Our robot's laser scanner looks out through a slot round its nose. Behind the scanner the slot needs a back wall that keeps splashes and litter out of the machine and leaves the scanner at least 215° of view. One each, 600 a year.

Coordinates: x left, y aft, z up, from the floor under mid-machine. The slot's floor is a plastic cover at z 213; its roof is a steel plate with its underside at z 251. The scanner is 53 mm across and stands at x 0, y −316.

Four steel tabs with M4 threads hang from the plate, at z 233: x ±65, y −243 and x ±265, y −156. Their faces look forward and are turned 23.4° outward. The side doors close the slot from about x ±290, y −144. Loads are slight.

The tabs already lie on two straight lines, so the wall can be one strip with two folds: a 64 mm flat behind the scanner and a wing to each side. It is 1.5 mm S235, laser-cut, folded and powder coated. At that thickness it is stiff enough between screws and light to fold.

Each wing sweeps back 23.4° and ends at x 291.5, y −145.6, next to the door. Seen from the scanner, that end lies 30° aft of straight sideways, so the view is about 240°. The flat stands at y −258, some 30 mm behind the scanner's body, which leaves room to fit it.

The strip reaches from z 214 to 250.5. That is 1 mm off the plastic cover, so it doesn't rub, and 0.5 mm under the plate, which keeps nearly all splashes out without a seal. The doors set the length of the wings: ends at x 286, y −148 would stop about 6 mm short of them, and splashes and small litter could pass there. Each wing therefore runs 6 mm further along its own line, which leaves less than 2 mm to the door. Four 4.5 mm holes match the tabs.

CAD program (CadQuery, mm):

```python
"""Slot wall."""

import math
import cadquery as cq

SIDES = (1, -1)
BASE_TOP = 213
NECK_SCREW_Z = 233
CLEAR = {3: 3.4, 4: 4.5, 5: 5.5, 6: 6.6, 8: 9}

PLATE_Z = 251
SLOT_WALL, SLOT_WALL_T = [(-291.5, -145.6), (-32, -258), (32, -258), (291.5, -145.6)], 1.5  # the wings end less than 2 from the doors


def bend_r(t):
    return math.ceil(1.25 * t)


(bend_x, bend_y), (end_x, end_y) = SLOT_WALL[2:]
angle = math.atan2(end_y - bend_y, end_x - bend_x)
half_t = SLOT_WALL_T / 2
miter = half_t * math.tan(angle / 2)
across_x, across_y = half_t * math.sin(angle), half_t * math.cos(angle)

# right half of the section, from the outside of the bend round to its inside
right = [
    (bend_x + miter, bend_y - half_t),
    (end_x + across_x, end_y - across_y),
    (end_x - across_x, end_y + across_y),
    (bend_x - miter, bend_y + half_t),
]
left = [(-x, y) for x, y in reversed(right)]

wall = (
    cq.Workplane("XY", origin=(0, 0, BASE_TOP + 1))
    .polyline(right + left)
    .close()
    .extrude(PLATE_Z - BASE_TOP - 1.5)
)
# bent at an inside radius of 1.25 thicknesses, rounded up to a whole millimetre
wall = wall.edges("|Z and >>Y[1]").fillet(bend_r(SLOT_WALL_T))
wall = wall.edges("|Z and <Y").fillet(bend_r(SLOT_WALL_T) + SLOT_WALL_T)

for s in SIDES:
    wing = cq.Plane(
        origin=(s * bend_x, bend_y, NECK_SCREW_Z),
        xDir=(s * math.cos(angle), math.sin(angle), 0),
        normal=(s * math.sin(angle), -math.cos(angle), 0),
    )
    holes = (
        cq.Workplane(wing)
        .pushPoints([((x - bend_x) / math.cos(angle), 0) for x in (65, 265)])
        .circle(CLEAR[4] / 2)
        .extrude(4, both=True)
    )
    wall = wall.cut(holes)

result = wall
```
